While the fuse door of a 10 kV kiosk stands open, a cross peg on a sprung plunger must lock the earthing handle by lying in a notch of the cam that turns with it. Distances from the axis of the plunger, which is 15.9 mm thick and has an M8 cross thread, are: the wall of its guide barrel from 8 to 15.9 mm, the cam from 21.1 to 30.6 mm, a fixed plate from 55.2 to 64.7 mm, and a turning disc, fitted after the peg, from 65 mm on. Barrel and plate have slots 11.5 and 12.5 mm wide along the plunger's 13 mm travel, and the peg goes in through both; it has to hold 250 N pulled on the handle 263 mm from its axle, while it sits 27.5 mm from that axle, and 150 are made a year.

The handle's pull reaches the peg multiplied: 250 x 263 / 27.5 = 2.4 kN. Held by its thread alone, the peg would see about 1800 MPa in the 6.2 mm undercut. So it runs on past the cam into the fixed plate and bears on the slots at both sides.

Between those two supports the 11.1 mm shank bends with about 175 MPa, which C45 carries. That diameter also passes the barrel's 11.5 mm slot with 0.2 mm a side.

From its shoulder on the plunger the shank is 55 mm long. Its end lies 7.7 mm deep in the plate and 2 mm short of the turning disc. The M8 thread is 14 mm long and stays inside the 15.9 mm plunger, which must slide in its barrel.

Once in place, only the peg's end can be reached, so a 2 mm screwdriver slit is cut there, and locking compound secures the thread. All else is round and is turned from bar, then zinc-plated.

The model, in CadQuery:

```python
"""Latch peg. The barrel and the drive plate bear it on both sides of the cam; its thread is set with locking compound.

z = 0 is the shoulder, 7.9 mm from the plunger's axis; the shank points to +z.
"""

import cadquery as cq

INCH = 25.4
PITCH = {5: 0.8, 6: 1, 8: 1.25, 10: 1.5, 12: 1.75, 16: 2, 20: 2.5}
UNDERCUT = {5: (3.8, 1.5), 8: (6.2, 2), 12: (9.4, 3.15)}  # where a thread meets a shoulder: diameter, width
LATCH_PEG_D = 0.4375 * INCH
LATCH_PEG_L = 55
PEG_THREAD = 14
PEG_SLIT = (2, 2.5)


def screw_end(d, length):
    """Profile points of a thread under a shoulder at z = 0, with its chamfer and undercut."""
    (neck, width), lead = UNDERCUT[d], 0.8 * PITCH[d]
    return [(d / 2 - lead, -length), (d / 2, lead - length), (d / 2, -width), (neck / 2, -width), (neck / 2, 0)]


r = LATCH_PEG_D / 2
profile = [
    (0, -PEG_THREAD),
    *screw_end(8, PEG_THREAD),
    (r, 0),
    (r, LATCH_PEG_L - 0.5),
    (r - 0.5, LATCH_PEG_L),
    (0, LATCH_PEG_L),
]
pin = cq.Workplane("XZ").polyline(profile).close().revolve(360, (0, 0, 0), (0, 1, 0))

result = pin.faces(">Z").workplane(origin=(0, 0, LATCH_PEG_L)).rect(2 * LATCH_PEG_D, PEG_SLIT[0]).cutBlind(-PEG_SLIT[1])
```
